- Carries torque from a gearbox to the track sprocket of a robot mower. All positions are measured outward from the machine's middle.
- Gearbox: hollow shaft, 20 mm bore with a 6 mm keyway, centred at 89.
- Two bearings 20 x 47 x 14, side by side from 135 to 163. The shaft is fixed endways here.
- Lip seal 25 x 40 x 5 from 165 to 170, pushed on from the outer end.
- Sprocket hub: 20 mm bore, 6 mm keyway, from 200 to 236.
- Outer support: a plain bush of 20 mm bore, whose flange ends at 266.5. A 30 mm round cap closes it and turns with the shaft.
- Peak torque 72 N m. Radial load at the sprocket's middle, 218, up to 1 kN.
- Wet grass and soil outside the seal.
- 8,000 a year.

The sprocket sits between two supports, so bending stays small: 1 kN between the outer bearing and the bush gives about 26 N m. At the keyway I count only the 16.5 mm circle that remains. Bending is then 60 MPa and torsion 82 MPa, together about 154 MPa, which C45 carries.

I turn it from bar with a 25 mm collar from 163 to 200. The bearings stop against one end of the collar, the hub against the other, and the seal runs on it. Circlip grooves at 134 and 236 hold both stacks. The collar's outer 3.5 mm taper to 22.5 mm, a 20 degree ramp that keeps the seal's lip from being cut. Bearing and seal seats are ground. Two keyways, 28 mm long and 3.5 mm deep, are milled in line. The end stands 0.3 mm proud of the bush, so the cap, on two M4 threads, doesn't rub. A black phosphate coat would only hold oil, which wet grass soon washes off, and the shaft would rust outside the seal, right up to its lip. So it gets 25 µm of chemical nickel after grinding. The sizes here hold over the nickel, and 25 µm is left for it on every face. The two threads are plugged in the bath, as nickel would take 0.1 mm off their pitch diameter; thread lock seals them later. C45 from the bar is also too soft for a lip with soil beside it: it has about 20 HRC, and the seal wants at least 45. So the collar is induction-hardened to 50 HRC, 1 mm deep, before it is ground.

CAD program (CadQuery, mm):

```python
"""Drive shaft."""

import math
import cadquery as cq


def tan(degrees):
    return math.tan(math.radians(degrees))


PITCHES = {3: 0.5, 4: 0.7, 5: 0.8, 6: 1, 8: 1.25, 10: 1.5}
TRACK_Y = 218
SHAFT_FIT = 0.01
HUB_LENGTH = 36
SHAFT_D, COLLAR_D, SHAFT_Y, COLLAR_Y = 20, 25, (50, 266.8), (163, 200)
SEAL_RAMP = (22.5, 3.5)
KEY, KEY_LENGTH, KEY_SEAT = 6, 28, 3.5  # DIN 6885 A
CIRCLIPS = {12: (11.5, 1), 16: (15.2, 1), 20: (19, 1.2), 25: (23.9, 1.2)}  # DIN 471: groove, thickness
HOUSING_Y = (135, 170)
GEARBOX_Y = 89
CAP_SCREWS = [(-5, 0), (5, 0)]


def tapped(d, deep):
    """A blind tapped hole as a tool: the thread, then three pitches of core hole and the drill's point."""
    pitch = PITCHES[d]
    core, end = (d - pitch) / 2, -deep - 3 * pitch
    return turned([(0, 0), (d / 2, 0), (d / 2, -deep), (core, -deep), (core, end), (0, end - core * tan(31))])


def turned(profile):
    """A round piece about z from its half section (radius, z)."""
    return cq.Workplane("XZ").polyline(profile).close().revolve(360, (0, 0, 0), (0, 1, 0))


def stepped(steps, bore=0, edge=0.5):
    """The half section of a shaft with steps (diameter, from, to), chamfered at both ends; it tapers where two steps don't meet."""
    points = [(d / 2, z) for d, z0, z1 in steps for z in sorted({z0, z1})]
    (r0, z0), (r1, z1) = points[0], points[-1]
    return [(bore / 2, z0), (r0 - edge, z0), (r0, z0 + edge), *points[1:-1], (r1, z1 - edge), (r1 - edge, z1), (bore / 2, z1)]


def grooved(d, start, end, clips):
    """Steps of a shaft with DIN 471 grooves that begin at each of clips."""
    groove, thick = CIRCLIPS[d]
    marks = [start, *(z for clip in clips for z in (clip, clip + thick + 0.1)), end]
    return [(groove if k % 2 else d, a, b) for k, (a, b) in enumerate(zip(marks, marks[1:]))]


SHAFT_CLIPS = (HOUSING_Y[0] - 1.3, COLLAR_Y[1] + HUB_LENGTH)
GROUND_STEPS = [(SHAFT_D + SHAFT_FIT, HOUSING_Y[0], COLLAR_Y[0]), (COLLAR_D, COLLAR_Y[0], COLLAR_Y[1] - SEAL_RAMP[1])]  # the bearings and the seal run on them; the collar is induction-hardened first
SHAFT_STEPS = [*grooved(SHAFT_D, SHAFT_Y[0], COLLAR_Y[0], SHAFT_CLIPS[:1])[:2], *GROUND_STEPS, (SEAL_RAMP[0], COLLAR_Y[1], COLLAR_Y[1]), *grooved(SHAFT_D, COLLAR_Y[1], SHAFT_Y[1], SHAFT_CLIPS[1:])]
SHAFT_PROFILE = stepped(SHAFT_STEPS, edge=0.8)
KEYS_Y, CAP_THREAD = (GEARBOX_Y, TRACK_Y), 8

# With two DIN 6885 keyways and DIN 471 grooves; the sizes hold over 0.025 mm of chemical nickel
keyways = (
    cq.Workplane("XZ")
    .workplane(offset=SHAFT_D / 2 - KEY_SEAT)
    .pushPoints([(0, y) for y in KEYS_Y])
    .slot2D(KEY_LENGTH, KEY, 90)
    .extrude(KEY)
)
shaft = turned(SHAFT_PROFILE).cut(keyways)
for x, y in CAP_SCREWS:
    shaft = shaft.cut(tapped(4, CAP_THREAD).translate((x, y, SHAFT_Y[1])))

result = shaft
```
